This lid closes the battery bay under a toy truck's drive unit. Parents open it to change two AA cells. Datum: x from the middle plane, y forward from the rear wheels' axis, z up from the floor, in mm.

- Housing underside at z 8.5. Bay: x ±18, y −19 to 36.7. The cells hang down to z 6.55.
- Cover the sloping recess in the housing's back, 40 wide: y −20.4 at z 8.5, −24.3 at z 13.4, −25.8 at z 19.4.
- Two openings pass through the housing's floor (z 8.5 to 10.1): x 13.7 to 18.3 on each side, y 38.3 to 41.7.
- An M2 insert has its face at (0, −15.5, 8.5). Its screw is 8 long, with a 4 × 1.6 head, a 1.4 waist and 3 of thread at the tip.
- Only a tool may open the lid, and the screw must stay with it.
- Keep within x ±20 and 1.5 above the floor.
- 100,000 a year.

The lid has to hold two cells, open only with a tool and keep its screw. I mould it in ABS as a shallow tray. Its floor lies between z 5 and 6.3, which leaves 0.25 mm under the largest cell.

Two hooks, 4 mm wide, go up through the housing's openings, and their toes reach 1.4 mm over the floor ahead. One screw at the back then holds everything. A lip 1.6 mm thick at its top follows the sloping recess.

The screw passes a 1.2 mm land with a 1.6 mm hole, smaller than its M2 thread. It is turned through once and then can't fall out. Above the land, a bore 3.1 mm deep gives the undone thread a place to park, clear of the insert.

All this needs depth, so a rounded boss surrounds the head and sinks it. The boss ends 2.1 mm above the floor.

A solid boss would be too thick to mould well. Beside the head it would run from z 2.1 to 6.3, which is 4.2 mm against the tray floor's 1.3 mm, so it would show sink marks and slow the cooling. Two pockets therefore core it out from above, one on each side of the screw, down to walls of about 1.6 mm. Ahead of and behind the head there is no room for a core, so the boss is flat there, 1.6 mm outside the head's bore; a full round would leave a wall of 2.5 mm at the head's seat.

The thickest spots left are the corners round that seat, at about 2.5 mm. A faint sink mark may still show there, on the lid's underside.

CAD program (CadQuery, mm):

```python
"""Battery lid."""

import cadquery as cq

FINE = 0.5
WALL = 1.8
THIN = 1.6
BOSS_D = 5.4
BOX_Z = (8.5, 44)
FLOOR_Z = BOX_Z[0] + THIN
LID_X, LID_Y, LID_Z, LID_LIP, LID_BULGE, LID_STEP = 19.7, (-22.2, 38.6), 5, (-27.6, 19.2), (-26.1, 13.4), 1
LID_DOME, LID_SCREW_Y = (11, 6.4), -15.5
LID_SEAT, LID_FLOOR, LID_HOOK_X, LID_HOOK_Y, LID_HOOK_Z, LID_TOE = 4.2, 6.3, 16, 41.6, FLOOR_Z + 0.15, 1.5
CAPTIVE_D = 2
CAPTIVE_HEAD = (4, 1.6)
CAPTIVE_HOLE = 1.6
CAPTIVE_LAND = 1.2
SLEEVE_D = CAPTIVE_HEAD[0] + 0.6 + 2 * THIN  # the wall round the head's bore


def block(x, ys, zs, taper=FINE):
    """A drafted box of half width x; it narrows towards the end of zs."""
    return (
        cq.Workplane("XY", origin=(0, (ys[0] + ys[1]) / 2, zs[0]))
        .rect(2 * x, ys[1] - ys[0])
        .extrude(zs[1] - zs[0], taper=taper)
    )


def post(d, span, taper=FINE):
    """A round post on the screw's axis; it narrows towards the span's end."""
    return cq.Workplane("XY", origin=(0, LID_SCREW_Y, span[0])).circle(d / 2).extrude(span[1] - span[0], taper=taper)


def boss(inset, top):
    """The rounded boss round the screw's head, flat in front and behind; with inset, the room inside it."""
    x, r, half = LID_DOME[0] - inset, LID_DOME[1] - inset, SLEEVE_D / 2 - inset
    return (
        cq.Workplane("XY", origin=(0, LID_SCREW_Y, LID_Z + 3.4))
        .moveTo(x, 0)
        .ellipseArc(x, r, 0, 180)
        .close()
        .revolve(360, (0, 0, 0), (1, 0, 0))
        .intersect(block(30, (LID_SCREW_Y - half, LID_SCREW_Y + half), (top, 0)))
    )


(rear, front), rim, (lip_y, lip_z) = LID_Y, BOX_Z[0], LID_LIP
(bulge_y, bulge_z), y = LID_BULGE, LID_HOOK_Y

dome = boss(0, rim - 0.5)
pockets = boss(THIN, LID_FLOOR + 0.1).cut(post(SLEEVE_D, (0, rim)))  # one on each side of the screw, against sink marks

tray = block(LID_X, (rear + LID_STEP, front), (rim, LID_Z), taper=22).edges("not >Z").fillet(1.5)

lip = [(rear, rim), (bulge_y, bulge_z), (lip_y, lip_z - 0.7), (lip_y + 0.3, lip_z), (lip_y + THIN, lip_z), (bulge_y + THIN, bulge_z), (rear + WALL, rim)]
lip = (
    cq.Workplane("YZ", origin=(-30, 0, 0))
    .polyline(lip)
    .close()
    .extrude(60)
    .edges(cq.selectors.NearestToPointSelector((0, bulge_y, bulge_z)))
    .fillet(8)
    .edges(cq.selectors.NearestToPointSelector((0, lip_y + 0.3, lip_z)))
    .fillet(0.3)
    .edges(cq.selectors.NearestToPointSelector((0, bulge_y + THIN, bulge_z)))
    .fillet(6.4)
    .intersect(block(LID_X, (-40, 40), (rim, lip_z + 1)))
)

hook = [(front - 1.2, rim), (front - 1.2, rim - THIN), (y, rim - THIN), (y, LID_HOOK_Z), (y + LID_TOE, LID_HOOK_Z), (y + LID_TOE, LID_HOOK_Z + 1),
        (y - THIN, LID_HOOK_Z + 1.3), (y - THIN, rim)]
hook = cq.Workplane("YZ", origin=(LID_HOOK_X - 2, 0, 0)).polyline(hook).close().extrude(4)

lid = (
    dome.union(tray)
    .cut(block(LID_X - WALL, (rear + LID_STEP + WALL, front - THIN), (rim, LID_FLOOR), taper=15))
    .cut(pockets)
    .union(lip)
    .union(block(LID_X - 0.4, (rear, rear + LID_STEP + 1), (rim, rim - 1), taper=22))
    .union(hook)
    .union(hook.mirror("YZ"))
    .union(post(BOSS_D - 0.4, (LID_FLOOR, rim)))  # bears on the insert; the undone thread parks in it
    .cut(post(CAPTIVE_HEAD[0] + 0.6, (0, LID_SEAT), 0))
    .cut(post(CAPTIVE_HOLE, (0, rim), 0))
    .cut(post(CAPTIVE_D + 0.4, (rim, LID_SEAT + CAPTIVE_LAND)))
)

result = lid
```
